The top of our window cleaning robot has a round recess in the middle of its grip, and we need the disc that fills it. It is trim: the palm rests on it when the machine is lifted, and the shell's floor backs it all over. It is glued in.

Take the recess floor as z=0. The recess is 33.3 mm across with a straight wall 1 mm high; above that the white shell opens outward as a shallow dish, 36 to 39 mm across. The disc may rise to z=3 at most. Its face is the first thing that a buyer sees, so no mark of manufacture may show there. It meets damp hands and 0 to 40 °C. Quantity: 100,000 a year.

This is a cosmetic part with almost no load, so the face decides it. I mould it in black ABS, with the face in a polished cavity, which gives it a gloss without paint. The gate sits on the edge, away from the face.

At 33 mm across it has 0.15 mm of play all round in the recess. The edge is 1.3 mm high and then chamfered 0.4 mm, so it ends just above the straight wall and no sharp corner meets the palm. Inside the chamfer a narrow bead stands 0.2 mm above the edge of the face and frames it. The face itself domes from 1.5 mm to 2.4 mm in the middle, because a flat gloss face would show every small sink or warp. The back is flat and rests on the recess floor, where the glue holds it.

The model, in build123d:

```python
"""Centre disc."""

from build123d import *

DISC_D = 33
DISC_T = 1.5
DISC_RISE = 0.9

with BuildPart() as disc:
    with BuildSketch(Plane.XZ):
        with BuildLine():
            face = TangentArc((0, DISC_T + DISC_RISE), (DISC_D / 2 - 1.2, DISC_T), tangent=(1, 0))
            Polyline(face @ 1, (DISC_D / 2 - 1.1, DISC_T + 0.2), (DISC_D / 2 - 0.4, DISC_T + 0.2), (DISC_D / 2, DISC_T - 0.2), (DISC_D / 2, 0), (0, 0), face @ 0)
        make_face()
    revolve()

result = disc.part
```
